- Purpose: steer a stapler's magazine sideways, so that its staples land in the anvil's grooves. One stud sits in each side wall of the lower arm.
- Distances from the mid-plane: magazine's side at 7.5 mm; arm's wall from 9 to 10.5 mm at this spot; the handle's cheek passes outside at 12.3 mm.
- Hole in the wall: 1.8 mm.
- The wall is pressed outward at this spot, so inside, the head sits in a recess 0.5 mm deep. Its flat floor is 3.2 mm wide.
- Wanted play to the magazine: about 0.2 mm each side.
- The magazine slides 4.5 mm up and down past the stud. With the jaw open, its flat side reaches only 0.5 mm below the stud's axis.
- Outside, the cover's edge comes down to 2.2 mm above the axis.
- Load: light side rubbing from a twisted grip, none of the stapling force.
- 200,000 a year, two per stapler.

The head does the guiding, so its height follows from the play: 9 − 7.5 − 0.2 = 1.3 mm. I make it 3 mm across, so that it still overlaps the magazine's flat side when the jaw is open. It can't be much wider: the recess's floor leaves it 0.1 mm each side. Its face is slightly domed, with a 1.1 mm rim, so no sharp edge scrapes the wall.

The shank is 1.6 mm and passes straight through the 1.5 mm wall. Nothing has to turn here, so it needs no shoulder, and the head may be pulled tight against the wall. Outside it is closed to a low head, 2.6 mm across and 0.5 mm high. That stays below the cover's edge and well inside the handle's cheek.

Soft C10C wire suits both cold heading and riveting. Nickel plating gives a smooth rubbing face.

CAD program (OpenSCAD, mm):

```openscad
// Guide stud. Z = 0 is the inner face of the arm's wall, 9 mm from the mid-plane; +Z points to the magazine.

$fn = 96;

STUD_D = 1.6;
STUD_HEAD = [3, 1.1, 1.3];  // diameter, rim, height; the heads steer the magazine over the anvil
ARM_T = 1.5;

eps = 0.01;
arc_steps = 24;

module dome(diameter, rim, height) {
    rise = height - rim;
    radius = (pow(diameter / 2, 2) + pow(rise, 2)) / (2 * rise);
    half_angle = asin(diameter / 2 / radius);
    rotate_extrude()
        polygon(concat(
            [[0, 0], [diameter / 2, 0], [diameter / 2, rim]],
            [for (i = [1 : arc_steps - 1])
                let (a = half_angle * (1 - i / arc_steps))
                [radius * sin(a), height - radius + radius * cos(a)]],
            [[0, height]]
        ));
}

// The low head that is formed on a shank after fitting.
module closing_head(shank) {
    r = 0.8 * shank;
    h = 0.3 * shank;
    fillet = 0.25 * shank;
    rotate_extrude()
        polygon(concat(
            [[0, 0], [r, 0]],
            [for (i = [0 : arc_steps])
                let (a = -90 * i / arc_steps)
                [r - fillet + fillet * cos(a), -h + fillet + fillet * sin(a)]],
            [[0, -h]]
        ));
}

shank = STUD_D;
length = ARM_T;

union() {
    dome(STUD_HEAD[0], STUD_HEAD[1], STUD_HEAD[2]);
    // the shank runs slightly into both heads
    translate([0, 0, -length - eps])
        cylinder(d = shank, h = length + 2 * eps);
    translate([0, 0, -length])
        closing_head(shank);
}
```
